Needed: 200 a year of the part that presses a quadcopter's two rear arm roots onto its bottom plate. The arms leave the body at 40 degrees to its long axis. Measure in mm from the controller's centre, x toward the tail.

- M3 bolts, heads 5.7 mm across, at (78.2, ±34), (57.1, ±26.1) and (66.8, ±14.6), which locate the arms.
- Full thrust lifts each arm with 112 N at its outer bolt.
- Deck posts 5 mm across pass freely at (79.4, ±12.9). Two more stand at (23.6, ±22.8) and must be cleared.
- The battery connector's bare, live solder cups hang over (55.6, 0) and end 6.7 mm above the level of the arms' upper faces.
- An optional board mounts with M3 screws on a 20 mm square centred at (48.4, 0). It would lie under the live cups, so a build with this board moves the connector to the deck's spare window on the left, at (65.6, -24.7).
- Bolt lengths allow up to 2.5 mm of thickness.

Live solder cups a few millimetres above rule out a conducting plate. Phenolic laminate insulates, is light and can be routed from sheet. At 2 mm thick it leaves 4.7 mm under the cups.

The rear roots converge toward the centreline, so a single broad plate covers both and joins them. Its front flanks follow the roots. Its back edge runs nearly straight across at x = 83.4, with rounded corners that leave about 5 mm round each outer bolt. A notch about 7 mm deep is cut between the two tail posts.

Holes for the arm bolts are 3.1 mm, to locate the arms; those for the posts are 5.6 mm, so that the deck drops on without binding. All of these have a 0.3 mm lead-in on top. The front edge stops at x = 27.5, behind the middle posts. The board mount has four 3.2 mm holes round a 10 mm opening.

CAD program (build123d, mm):

```python
"""Rear clamp plate."""

import math
from build123d import *

CLAMP_T = 2
M3_CLEAR = 3.2
BOLT_HOLE = 3.1  # a close fit, so that its three bolts locate each arm like dowels
LEAD_IN = 0.3  # chamfer where a bolt or standoff enters
TAIL_POST = (79.4, 12.9)
STANDOFF_CLEAR = 5.6
REAR_ROOT, REAR_ANGLE = (78.2, 34), 40
ARM_W = 10.5
BOLT_BACK, BOLT_SPAN = 21.2, 15
ARM_BOLTS = [(0, 0), (-BOLT_BACK, BOLT_SPAN / 2), (-BOLT_BACK, -BOLT_SPAN / 2)]
FLARE_AT = -7.5
FLARE_ANGLE = 25
ROOT_END = -25.5
LOBE_R, LOBE_ANGLE, LOBE_FLARE_R = 5.7, 6, 60  # the plates' lobes over and under each root
FLANK_Y, FLANK_R = 28.5, 30  # the plates follow the rear roots' flanks this far in, past the inner bolts
MINI_STACK = 20
REAR_CLAMP_BOARD_X = 48.4
OPENING_D = 10
CLAMP_BREAK = 0.4
REAR_CLAMP_FRONT, REAR_CLAMP_BACK, REAR_CLAMP_HALF, REAR_CLAMP_R = (27.5, 17.8), 83.4, 43, 5
REAR_CLAMP_NOTCH = [(REAR_CLAMP_BACK, 8.8, 3), (76.3, 6.2, 5)]


def tan(degrees):
    return math.tan(math.radians(degrees))


def sin(degrees):
    return math.sin(math.radians(degrees))


def pair(x, y):
    return [(x, -y), (x, y)]


def square(x, side):
    return [*pair(x - side / 2, side / 2), *pair(x + side / 2, side / 2)]


def both_sides(half):
    """A whole outline from its right half; a corner on the centre line stays only if it is rounded."""
    return [c for c in half if c[1] or c[2]] + [(x, -y, r) for x, y, r in reversed(half) if y]


def on_arm(root, angle, u, v, *rest):
    """A point given along and across an arm, in the frame's coordinates."""
    p = Vector(u, v).rotate(Axis.Z, angle)
    return (root[0] + p.X, root[1] + p.Y, *rest)


def flare(u):
    """Half the width of an arm's flared root at u."""
    return ARM_W / 2 + (FLARE_AT - u) * tan(FLARE_ANGLE)


def flank(root, angle, side, y):
    """Where the line of a root's front (1) or rear (-1) flank reaches y."""
    (x0, y0), (x1, y1) = (on_arm(root, angle, u, side * flare(u)) for u in (FLARE_AT, ROOT_END))
    return x0 + (y - y0) * (x1 - x0) / (y1 - y0), y


def lobe(root, angle):
    """The corners of a plate's lobe: its front flank, its round end about the outer bolt, its rear flank."""
    apex = LOBE_R / sin(LOBE_ANGLE)
    u = (flare(0) - apex * tan(LOBE_ANGLE)) / (tan(FLARE_ANGLE) - tan(LOBE_ANGLE))
    return [on_arm(root, angle, *c) for c in ((u, flare(u), LOBE_FLARE_R), (apex, 0, LOBE_R), (u, -flare(u), LOBE_FLARE_R))]


def profile(corners, ears=()):
    """A sketch through rounded corners, with round ears (x, y, radius, blend radius) blended into it."""
    with BuildSketch(mode=Mode.PRIVATE) as sketch:
        with BuildLine():
            Polyline(*[c[:2] for c in corners], close=True)
        make_face()
        for x, y, r in corners:
            if r:
                fillet(sketch.vertices().sort_by_distance((x, y, 0))[0], r)
        for x, y, r, blend in ears:
            with Locations((x, y)):
                Circle(r)
            fillet([v for v in sketch.vertices() if abs(math.hypot(v.X - x, v.Y - y) - r) < 1e-4 and is_corner(sketch.sketch, v)], blend)
    face = sketch.face()
    return face if face.normal_at().Z > 0 else -face


def is_corner(sketch, vertex):
    """Whether two edges meet at an angle at this vertex."""
    ways = [e.tangent_at(t) for e in sketch.edges() for t in (0, 1) if (e.position_at(t) - Vector(vertex)).length < 1e-4]
    return ways[0].cross(ways[1]).length > 0.01


def bolts(root, angle):
    """The six bolts of a pair of arms."""
    return [p for u, v in ARM_BOLTS for p in pair(*on_arm(root, angle, u, v))]


REAR_BOLTS = bolts(REAR_ROOT, REAR_ANGLE)
REAR = (REAR_ROOT, REAR_ANGLE)
REAR_FLANK = (*flank(*REAR, 1, FLANK_Y), FLANK_R)


def clamp_plate(outline, board_x, bolt_places, post, windows=()):
    """A bridge over two arm roots, with a 20 mm board mount; a pair of standoffs passes through it."""
    with BuildPart() as plate:
        extrude(outline, CLAMP_T)
        chamfer(plate.faces().sort_by(Axis.Z)[-1].edges(), CLAMP_BREAK)
        for window in windows:
            extrude(window, CLAMP_T, mode=Mode.SUBTRACT)
        with Locations((board_x, 0)):
            Hole(OPENING_D / 2)
        with Locations(*square(board_x, MINI_STACK)):
            Hole(M3_CLEAR / 2)
        for d, places in ((BOLT_HOLE, bolt_places), (STANDOFF_CLEAR, pair(*post))):
            with Locations(*[(x, y, CLAMP_T) for x, y in places]):
                CounterSinkHole(d / 2, d / 2 + LEAD_IN, counter_sink_angle=90)
    return plate.part


half = [(*REAR_CLAMP_FRONT, REAR_CLAMP_R), REAR_FLANK, lobe(*REAR)[0], (REAR_CLAMP_BACK, REAR_CLAMP_HALF, REAR_CLAMP_R), *REAR_CLAMP_NOTCH]

result = clamp_plate(profile(both_sides(half)), REAR_CLAMP_BOARD_X, REAR_BOLTS, TAIL_POST)
```
